This is the fixed half of a motorized linear stage, with x along the travel and z up from its mounting face. It carries two roller rails, 150 mm long, 5.6 wide and 6 high, undersides at z 30, roller lines at y ±25.5 and ten M2 screws each, 15 apart about x 0, at y ±22. The moving half's rails and skirts run outside them, their undersides also at z 30. A ball screw runs at z 23 in bearing blocks 33.94 mm wide, undersides at z 11, with M4 threads at y ±13 and x -75, 63.5 and 74. A tongue under the nut, 14 long, 18 wide and reaching down to z 7.5, must be stopped 40.5 mm either side of x -6 against 500 N, after first meeting 12 mm bumpers. The plate below has M4 threads on a 70 mm square and 5 mm dowels at x ±20; its screws are driven from above. Tipping loads reach 100 N m. One side takes a sensor strip's M3 screws at x ±45, z 4.5. Thirty a year.

The rails must lie parallel to each other and to the screw, so I mill the base from 6061-T6 plate and cut rail seats, shoulders and channel in one clamping. It is 160 x 80 mm. The 34 mm channel locates the bearing blocks sideways, and shoulders 5.5 mm high locate the rails.

A trench 95 mm long in the channel's floor gives the tongue its 81 mm of travel, and its ends are the hard stops. The bumper seats cut into those ends, leaving two lands about 3 mm square: 500 N gives about 28 MPa, which aluminium bears. The bumpers stand 1.5 mm proud of the ends, so they touch first.

Six pockets, 21 mm deep from below, remove weight. They leave solid columns at the four mounting screws and 9 mm under the rail seats. The screw heads sit 14 mm above the mounting face, in bores open to the top.

The model, in CadQuery:

```python
"""Stage base."""

import cadquery as cq


def span(size, middle=0):
    return (middle - size / 2, middle + size / 2)


def row(count, pitch, middle=0):
    return [middle + (k - (count - 1) / 2) * pitch for k in range(count)]


def grid(xs, ys):
    """Every point that the given x and y values make."""
    return [(x, y) for x in xs for y in ys]


PITCH = {2: 0.4, 2.5: 0.45, 3: 0.5, 4: 0.7, 5: 0.8, 6: 1}
CLEARANCE = {2: 2.4, 2.5: 2.9, 3: 3.4, 4: 4.5, 5: 5.5, 6: 6.6}
COUNTERBORE = {3: 6.2, 4: 7.5, 5: 9.5, 6: 11}
SLIP = 0.02
EASY = 0.1
DOWEL_D = 5
EDGE, LEAD_IN = 0.5, 0.3
STAGE_L = 160
STAGE_W = 80
END, SIDE = STAGE_L / 2, STAGE_W / 2
BUMPER_AT = 39
REACH = 40.5
Z_SHIFT = 4  # the tongue is so much shorter than the nut block
MOUNT = span(70)
DOWELS = span(40)
MOUNT_SEAT = 14
CHANNEL_W, CHANNEL_Z, RUN_GAP = 34, 11, 0.5
BASE_POCKET_X, BASE_POCKET_Y, BASE_POCKET_DEPTH, POCKET_R = [(-75, -50), (-28, 28), (50, 75)], (21, 36.5), 21, 5.5
RAIL_H = 6
RAIL_Z = 30
RAIL_HOLE = 2.5
GUIDE_Y = 25.5
GUIDE_W = 12
RAIL_X = row(10, 15)
RIB_Y = GUIDE_Y - GUIDE_W / 2
RAIL_TOP = RAIL_Z + RAIL_H
BASE_ROWS = span(2 * (RIB_Y + RAIL_HOLE))
NUT_BLOCK_X = -4
NUT_BLOCK_L = 18
TONGUE_L, OFF_CENTRE = NUT_BLOCK_L - Z_SHIFT, -Z_SHIFT / 2  # the tongue lies flush with one end of the nut block
TRENCH_X, TRENCH_W, TRENCH_Z = NUT_BLOCK_X + OFF_CENTRE, 30, 7
BUMPER_D = 12
BUMPER_PITCH = TONGUE_L + 2 * BUMPER_AT + BUMPER_D
TAIL_L = 10
NOSE_SCREW_X = (-16.5, -6)
BLOCK_ROWS = span(26)
BLOCK_SINK = 5
COVER_Z = (0.5, 43.5)
STRIP_H = 8
STRIP_SCREW_X = span(90)
STRIP_Z = COVER_Z[0] + STRIP_H / 2


def block(x, y, z):
    return cq.Workplane("XY", origin=(x[0], y[0], z[0])).box(
        x[1] - x[0], y[1] - y[0], z[1] - z[0], centered=False
    )


def pocket(x, y, z):
    """A milled pocket with round corners."""
    return block(x, y, z).edges("|Z").fillet(POCKET_R)


def tapped(body, face, points, size, depth):
    """A thread, and its tap drill two pitches further."""
    return (
        body.copyWorkplane(face)
        .pushPoints(points)
        .hole(size, depth)
        .pushPoints(points)
        .hole(size - PITCH[size], depth + 2 * PITCH[size])
    )


def both_sides(low, high):
    return [(-high, -low), (low, high)]


ledge, rib_top = RAIL_Z - RUN_GAP, RAIL_TOP - RUN_GAP
rail_seats = cq.Workplane("XY", origin=(0, 0, RAIL_Z))
top = cq.Workplane("XY", origin=(0, 0, ledge))
bottom = cq.Workplane(cq.Plane((0, 0, 0), (1, 0, 0), (0, 0, -1)))
back = cq.Workplane(cq.Plane((0, SIDE, STRIP_Z), (1, 0, 0), (0, 1, 0)))

base = (
    block(span(STAGE_L), span(STAGE_W), (0, ledge))
    .faces("<Z")
    .edges()
    .chamfer(EDGE)
    .union(block(span(STAGE_L), span(2 * GUIDE_Y), (ledge, RAIL_Z)))  # rail seats
    .union(block(span(STAGE_L), span(2 * RIB_Y), (RAIL_Z, rib_top)))  # their shoulders
    .cut(block(span(STAGE_L), span(CHANNEL_W), (CHANNEL_Z, rib_top)))
)

trench = pocket(
    span(TONGUE_L + 2 * REACH, TRENCH_X), span(TRENCH_W), (TRENCH_Z, TRENCH_Z + CHANNEL_Z)
)  # its ends are the hard stops
bumper_seats = (
    cq.Workplane("XY", origin=(TRENCH_X, 0, TRENCH_Z))
    .slot2D(BUMPER_PITCH + BUMPER_D + EASY, BUMPER_D + EASY)
    .extrude(CHANNEL_Z)
)  # the bumpers' seats
base = base.cut(trench).cut(bumper_seats)

for x, y in grid(BASE_POCKET_X, both_sides(*BASE_POCKET_Y)):
    base = base.cut(pocket(x, y, (0, BASE_POCKET_DEPTH)))

base = tapped(base, rail_seats, grid(RAIL_X, BASE_ROWS), 2, 5)
base = (
    base.copyWorkplane(top)
    .pushPoints(grid(MOUNT, MOUNT))
    .cboreHole(CLEARANCE[4], COUNTERBORE[4], ledge - MOUNT_SEAT)
)
base = (
    base.copyWorkplane(bottom)
    .pushPoints(grid([TAIL_L / 2 - END, *(END + x for x in NOSE_SCREW_X)], BLOCK_ROWS))
    .cboreHole(CLEARANCE[4], COUNTERBORE[4], BLOCK_SINK)
    # fitting bores with a lead-in
    .pushPoints(grid(DOWELS, [0]))
    .cskHole(DOWEL_D + SLIP, DOWEL_D + SLIP + 2 * LEAD_IN, 90)
)
base = tapped(base, back, grid(STRIP_SCREW_X, [0]), 3, 7)

result = base
```
